This part closes the top of a solar tracker's pedestal and carries everything that turns above it. Datum: the pedestal's axis and the part's upper face.

Below is an aluminium pipe, 141 mm outside and 128 inside, its last 3.5 mm turned to 140. The two stay joined for good and must be concentric.

Above lies a flat disc, 254 mm across, which is turned by hand on a 10 mm pin, 16 long, that must stand 7 mm proud on the axis. Three M8 screws at 111 mm radius, at 0°, 120° and 240°, clamp the disc down. An M6 screw also bears on the upper face at 82 mm radius.

The load is 350 N of weight and a tilting moment of 100 N m. It stands outdoors in rain. We need 25 a year.

The disc above needs a flat, stiff seat out to its clamp screws, so I make this one 254 mm across as well and 12 mm thick. That gives each M8 thread one and a half diameters of depth in aluminium, and the tilting moment adds only 100 / (1.5 × 0.111) = 600 N at a screw.

6061-T6 welds to the aluminium pipe. A recess underneath, 140.2 mm wide and 3 deep with a small lead-in, centres the pipe while a 4 mm fillet is laid outside, from beneath, away from the upper face. Welding softens the alloy, but the moment puts only about 2 MPa on the fillet.

The centre hole is 0.02 mm under size for a press fit. With the pin flush with the recess floor, 9 mm of it is held and 7 mm stands proud.

The blank is laser-cut, milled from below and drilled in a jig. The centre hole is then reamed to 9.98 mm, as a drill alone cuts too wide for the press fit.

CAD program (build123d, mm):

```python
"""Top flange. Its lower face is at z = 0, so the datum, its upper face, is at z = 12."""

import math
from build123d import *

LEAD_IN = 0.5
PRESS = 0.02
DISC_T = 12
TUBE_END = 140
TUBE_PLAY = 0.2
RECESS_D, RECESS_H = TUBE_END + TUBE_PLAY, 3
TOP_D = 254
TRIM_R = 111
CENTRE_PIN = 10
ON = (Align.CENTER, Align.CENTER, Align.MIN)
UNDER = (Align.CENTER, Align.CENTER, Align.MAX)
CUT = Mode.SUBTRACT


def polar(r, angle):
    return r * math.cos(math.radians(angle)), r * math.sin(math.radians(angle))


def circle_of(r, count, first=0):
    return [polar(r, first + k * 360 / count) for k in range(count)]


def facing(normal, points):
    """Places whose z axis stands out of a face."""
    return [Plane(origin=p, z_dir=normal).location for p in points]


def on_top(points, z):
    return facing((0, 0, 1), [(x, y, z) for x, y in points])


def beneath(points, z=0):
    return facing((0, 0, -1), [(x, y, z) for x, y in points])


def bored(places, d, depth):
    with Locations(*places):
        Cylinder(d / 2, depth, align=UNDER, mode=CUT)


def led_in(places, d, depth, lead=LEAD_IN):
    """Bores with a lead-in chamfer at the mouth."""
    bored(places, d, depth)
    with Locations(*places):
        Cone(d / 2, d / 2 + lead, lead, align=UNDER, mode=CUT)


TRIMS = circle_of(TRIM_R, 3)

with BuildPart() as flange:
    Cylinder(TOP_D / 2, DISC_T, align=ON)
    led_in(beneath([(0, 0)]), RECESS_D, RECESS_H)
    Hole((CENTRE_PIN - PRESS) / 2)
    bored(on_top(TRIMS, DISC_T), 8, DISC_T)

result = flange.part
```
